Under a floor-mounted robot, three cables of 14 to 22 mm lie in loose coils that wind and unwind as the robot swivels. This part closes their room from below and is the floor on which they slide.

- It sits in a round recess in the base's underside, 287 mm in diameter and 8 mm deep.
- Four M4 threads face down in the recess, on a 276 mm circle at 45° to the robot's front.
- Nothing may project below the base, which stands flat on a steel plate.
- It carries the coils' weight, under 5 kg.
- Water that gets into the room must be able to leave. The base has a drain groove, 3 mm deep, from the recess to the outside at the rear.
- Needed: 2,000 a year, in a dusty hall.

A flat disc does the whole job, so it is laser-cut from S235 sheet and zinc-plated. The smooth sheet lets the cables glide.

The depth of the recess settles the thickness. An M4 cap head is 4 mm high; with 3 mm of sheet the stack is 7 mm, so the heads stay 1 mm clear of the floor plate. Sheet of 4 mm would leave nothing.

The diameter is 286 mm, which gives 0.5 mm of play all round in the recess. Four 4.5 mm holes take the screws.

A 6 mm weep hole lies 122 mm behind the centre, on the same side as the base's drain groove. Water drops through it into the 5 mm gap under the disc and runs out by the groove.

The model, in build123d:

```python
"""Base cover."""

from typing import NamedTuple
from build123d import *

WAYS = {"+X": (1, 0, 0), "-X": (-1, 0, 0), "+Y": (0, 1, 0), "-Y": (0, -1, 0), "+Z": (0, 0, 1), "-Z": (0, 0, -1)}
PITCH = {3: 0.5, 4: 0.7, 5: 0.8, 6: 1, 8: 1.25, 10: 1.5, 12: 1.75, 16: 2}
CLEAR = {3: 3.4, 4: 4.5, 5: 5.5, 6: 6.6, 8: 9, 10: 11}
LEAD = 0.5  # lead-in chamfer at the mouth of a fitting seat
SLOT_PLAY, SLOT_TRAVEL = 0.02, 2  # a dowel's slot is this much wider and longer than the dowel
HOME_PIN = 4


class Seat(NamedTuple):
    """A machined round recess, open toward way; at is the middle of its floor. A fitting one has a lead-in at the height mouth."""
    way: str
    at: tuple
    d: float
    high: float
    mouth: float = 0


class Spigot(NamedTuple):
    """A machined round pilot that stands toward way; at is the middle of the face round it, which is that wide."""
    way: str
    at: tuple
    d: float
    high: float
    wide: float


class Flat(NamedTuple):
    """A machined rectangular face, open toward way; at is its middle, about which it may be turned."""
    way: str
    at: tuple
    long: float
    wide: float
    high: float
    corner: float = 0
    turn: float = 0


class Slot(NamedTuple):
    """A milled slot for a dowel of that diameter, open toward way; at is the middle of its floor. Its flanks fit, and its length takes up what the dowel's place strays."""
    way: str
    at: tuple
    d: float
    high: float
    turn: float


def facing(way, at=(0, 0, 0)):
    """The plane through a point that looks along way."""
    return Plane(at, (0, 1, 0) if way[1] == "X" else (1, 0, 0), WAYS[way]) if way in WAYS else Plane(at, z_dir=way)


def spaced(count, first=0):
    return [first + 360 * k / count for k in range(count)]


def ring(way, at, circle, angles):
    """Points on a bolt circle."""
    return [tuple(facing(way, at).from_local_coords(Vector(circle / 2, 0).rotate(Axis.Z, a))) for a in angles]


def at_z(z, points):
    return [(p[0], p[1], z) for p in points]


MOTOR_BOLTS = spaced(4, 45)
TRAY_D, TRAY_THICK, TRAY_Z = 286, 3, 8  # the cover under the base, on which the coils glide
TRAY_SCREWS = ring("+Z", (0, 0, TRAY_Z), 276, MOTOR_BOLTS)
WEEP_HOLE = (-122, 0)


def outline(way, level, corners, inset=0):
    """A polygon (u, v, corner radius) across way, at that coordinate; u and v are the other two of x, y, z."""
    k = "XYZ".index(way[1])
    plane = facing(way, tuple(level * (i == k) for i in range(3)))
    points = [tuple(plane.to_local_coords(Vector(*c[:2][:k], level, *c[:2][k:])))[:2] for c in corners]
    with BuildSketch(plane) as sketch:
        Polygon(*points, align=None)
        for point, corner in zip(points, corners):
            if len(corner) > 2:
                fillet(sketch.vertices().sort_by_distance(point)[0], corner[2])
        if inset:
            offset(amount=-inset)
    return sketch.sketch


def turned(profile, way="+Z", at=(0, 0, 0)):
    """A closed profile (radius, length along way, corner radius) revolved about the line through at."""
    with BuildPart() as part:
        revolve(outline("-Y", 0, profile), Axis.Z)
    return part.part.moved(facing(way, at).location)


def drilled(holes):
    """Diameter and full depth of the drill that makes or prepares these holes."""
    if holes.kind == "tap":
        return round(holes.d - PITCH[holes.d] + 0.01, 1), holes.deep + (1 if holes.through else 2.5 * PITCH[holes.d])
    if holes.kind == "ream":
        return holes.d - (0.25 if holes.d > HOME_PIN else 0.1), holes.deep + 1
    return holes.d, holes.deep + 0.5 * holes.through


def room_of(cut):
    """The solids that a seat, spigot, flat, slot or set of holes takes away."""
    if isinstance(cut, Slot):
        with BuildPart() as part:
            with BuildSketch(facing(cut.way, cut.at)):
                SlotCenterToCenter(SLOT_TRAVEL, cut.d + SLOT_PLAY, cut.turn)
            extrude(amount=cut.high)
        return [part.part]
    if isinstance(cut, Flat):
        with BuildPart() as part:
            with BuildSketch(facing(cut.way, cut.at)):
                RectangleRounded(cut.long, cut.wide, cut.corner, cut.turn) if cut.corner else Rectangle(cut.long, cut.wide)
            extrude(amount=cut.high)
        return [part.part]
    r = cut.d / 2
    if isinstance(cut, Spigot):
        return [turned([(r, 0), (cut.wide / 2, 0), (cut.wide / 2, cut.high), (r, cut.high)], cut.way, cut.at)]
    if isinstance(cut, Seat):
        mouth = [(r, cut.high - LEAD), (r + LEAD, cut.high)] if cut.mouth == cut.high else [(r, cut.high)]
        return [turned([(0, 0), (r, 0), *mouth, (0, cut.high)], cut.way, cut.at)]
    d, deep = drilled(cut)
    if cut.through:
        end = [(r, -deep), (0, -deep)]
    else:
        end = ([(r, -cut.deep), (d / 2, -cut.deep)] if d < cut.d else []) + [(d / 2, -deep), (0, -deep - 0.3 * d)]
    hole = turned([(0, 0), (r, 0), *end])
    return [hole.moved(facing(cut.way, at).location) for at in cut.at]


def machine(*cuts):
    """Cuts seats, flats and holes into the part that is being built."""
    add([room for cut in cuts for room in room_of(cut)], mode=Mode.SUBTRACT)


def plate(sketch, thick, *cuts):
    with BuildPart() as part:
        extrude(sketch, thick)
        if cuts:
            machine(*cuts)
    return part.part


def base_cover_blank():
    with BuildSketch() as sketch:
        Circle(TRAY_D / 2)
        with Locations(*at_z(0, TRAY_SCREWS)):
            Circle(CLEAR[4] / 2, mode=Mode.SUBTRACT)
        with Locations(WEEP_HOLE):
            Circle(3, mode=Mode.SUBTRACT)
    return sketch.sketch


result = plate(base_cover_blank(), TRAY_THICK)
```
